Behind a small opening in a switchboard door, a green flag shows that the switch is off; this pane closes the opening to dust and to a 1 mm wire but leaves the flag in plain view. The opening is 17 mm wide and 12 mm high in a 3 mm thick plastic face. On the inside, where the face is flat around the opening, the flag slides 26 mm sideways with its front only 1.3 mm behind the door, and must never be touched or slowed. Yearly need: 3,000.

Only 1.3 mm is free between the door and the moving flag, which rules out a moulded pane with clips. A piece of clear PC V0 film, 0.5 mm thick and stuck to the inside of the door with adhesive 0.1 mm thick, leaves 1.3 - 0.5 - 0.1 = 0.7 mm of air.

It measures 25 × 20 mm, so it overlaps the opening by 4 mm on all sides. That border carries the adhesive and keeps it out of the view: 25 × 20 - 17 × 12 = 296 mm² of bond for a piece that weighs almost nothing. The corners are rounded to 2 mm so that they do not peel. The outline is plain, and a steel-rule die cuts it from film with the adhesive already on. The adhesive comes as a double-sided tape, and the 17 × 12 mm window is punched out of it before it is laid on the film; otherwise it would cover the view and catch dust.

CAD program (FreeCAD, mm):

```python
"""Flag pane."""

import FreeCAD as App
import Part
from FreeCAD import Vector

WALL = 3
FLAG_WINDOW = (384, 401, 92.5, 104.5)
PANE_T = 0.5

x0, x1, z0, z1 = FLAG_WINDOW
grow = 4

pane = Part.makeBox(x1 - x0 + 2 * grow, PANE_T, z1 - z0 + 2 * grow,
                    Vector(x0 - grow, WALL, z0 - grow))
corners = [e for e in pane.Edges if e.BoundBox.YLength > PANE_T / 2]
pane = pane.makeFillet(2, corners)

result = pane
Part.show(result)
```
